A jointed coolant hose stands on the top of a machine's cabinet, which is only 1.5 mm sheet steel. Operators bend the hose by hand at every run, and its highest point is about 130 mm above the sheet, so each pull tips the fitting at its foot. We need a part that stops the sheet from flexing there.

The fitting has a 20 mm flange above the sheet and an M12 × 1.25 shank that reaches 12 mm down from it, through a 12.5 mm hole. A nut 18 mm across flats and 6 mm high closes it from below. The part goes under the sheet, around that hole, and must stay within 55 mm of the hole's centre to keep clear of screws and supports. The underside is out of the splash but damp, at 10 to 40 °C. We build 120 machines a year with one such hose each.

Thin sheet under a tall hose bends around the fitting's small flange. A stiffer plate behind it cures that, so this is a 60 mm square of 3 mm DC01, laser-cut and stitch welded under the cabinet's top. Being twice as thick as the sheet, it is 2³ = 8 times as stiff by itself. It also carries the pull from a nut only 18 mm wide out to 60 mm.

The shank limits the thickness. Sheet, pad and nut take 1.5 + 3 + 6 = 10.5 mm of its 12 mm, so the nut still gets its full thread.

The hole is 12.5 mm, as in the sheet, so the shank passes both. The corners are rounded to 10 mm. The pad is of the same steel as the cabinet and is powder coated together with it after welding, which protects it from the damp.

The model, in OpenSCAD:

```openscad
// Bulkhead pad.

$fn = 96;

m12_clear = 12.5;
pad_w = 60;
pad_t = 3;
pad_r = 10;
eps = 0.01;

module rounded(width, height, radius) {
    offset(r = radius)
        square([width - 2 * radius, height - 2 * radius], center = true);
}

difference() {
    linear_extrude(pad_t)
        rounded(pad_w, pad_w, pad_r);
    translate([0, 0, -eps])
        cylinder(d = m12_clear, h = pad_t + 2 * eps);
}
```
